Operators pull this knob, with gloves on, to free a spring-loaded locking pin on the clutch of a valve's gearbox. The pin's M4 threaded end stands 5 mm out of a 4.1 mm hole in a flat arm that is 13 mm wide there. When locked, the knob must rest on the arm's face and so set how deep the pin reaches. The pull is 4 mm long and rises to about 8 N. The gearbox stands in a damp room that is hosed down. The works needs 3,000 a year.

With 8 N to pull, grip matters more than strength. The knob is turned from 303 stainless bar, which cuts freely and needs no coating in a wet room.

The head is 22 mm across and 7 mm thick. A 12 mm neck holds it 3 mm off the arm, and it overhangs the arm's sides by 4.5 mm, so that gloved fingertips get behind it there. The neck also fits on the 13 mm arm, and its flat end is the stop that sets the pin's depth.

The M4 thread is 6.2 mm deep for the 5 mm of pin, so the knob lands on the arm before the pin bottoms. Nothing clamps the thread, and a knob that turned on the pin would change its depth or come off. So the knob is screwed 5 mm onto the pin, about seven turns, and held there with thread locker. The hole is blind, which keeps the top closed. Outer corners have 1.2 mm chamfers for the glove.

The model, in build123d:

```python
"""Lock knob."""

from collections import namedtuple
from math import ceil, radians, tan
from build123d import *

UP = (0, 0, 1)
CUT = Mode.SUBTRACT
Holes = namedtuple("Holes", "kind d depth way places")  # kind: drill, flat, ream, bore, tap, port (tapped, with a flat floor), or lead (the cone that leads a seal into a bore)
G18, G14, GLAND = 9.73, 13.16, 20
PITCH = {3: 0.5, 4: 0.7, 5: 0.8, 6: 1, 8: 1.25, G18: 0.907, G14: 1.337, GLAND: 1.5}
LEAD_SLOPE = tan(radians(30))
KNOB_STEPS, KNOB_HOLES = [0, (12, 3), (22, 10)], [Holes("tap", 4, 6.2, UP, [(0, 0, 0)])]


def pilot(h):
    """Diameter and depth of the drill that makes or prepares a hole."""
    if h.kind in ("tap", "port"):
        return round(h.d - PITCH[h.d] + 0.01, 1), h.depth + 1.6 * PITCH[h.d]
    return {"ream": (ceil(2 * h.d - 1) / 2 if h.d > 13 else round(h.d - 0.2, 1), h.depth + 0.6), "bore": (ceil(2 * h.d - 1) / 2, h.depth)}.get(h.kind, (h.d, h.depth))


def drill(table):
    for h in table:
        d, depth = pilot(h)
        point = d / 2 / tan(radians(59)) if h.kind in ("drill", "ream", "tap") else 0
        side = [(d / 2 + depth * LEAD_SLOPE, 0)] if h.kind == "lead" else [(h.d / 2, 0), (h.d / 2, h.depth), (d / 2, h.depth)]
        tool = spun(dict.fromkeys([(0, 0), *side, (d / 2, depth), (0, depth + point)]))
        with Locations(*[Plane(p, z_dir=h.way) for p in h.places]):
            add(tool, mode=CUT)


def rounded(points):
    """A polygon; a third number rounds that corner."""
    with BuildSketch() as sketch:
        with BuildLine():
            Polyline([p[:2] for p in points], close=True)
        make_face()
        for p in points:
            if p[2:]:
                fillet(sketch.vertices().sort_by_distance((*p[:2], 0))[0], p[2])
    return sketch.sketch


def spun(points):
    with BuildPart() as part:
        with BuildSketch(Plane.XZ):
            add(rounded(points))
        revolve()
    return part.part


def contour(steps, edge=0.4):
    """Radius and height along a shaft, from its start and the diameter and end of each step; outer corners are chamfered."""
    points, z, sizes = [], steps[0], [0, *(d for d, _ in steps[1:]), 0]
    for (d, end), before, after in zip(steps[1:], sizes, sizes[2:]):
        points += [(d / 2 - edge, z), (d / 2, z + edge)] if d > before else [(d / 2, z)]
        points += [(d / 2, end - edge), (d / 2 - edge, end)] if d > after else [(d / 2, end)]
        z = end
    return [(0, steps[0]), *points, (0, z)]


with BuildPart() as part:
    add(spun(contour(KNOB_STEPS, 1.2)))
    drill(KNOB_HOLES)

result = part.part
```
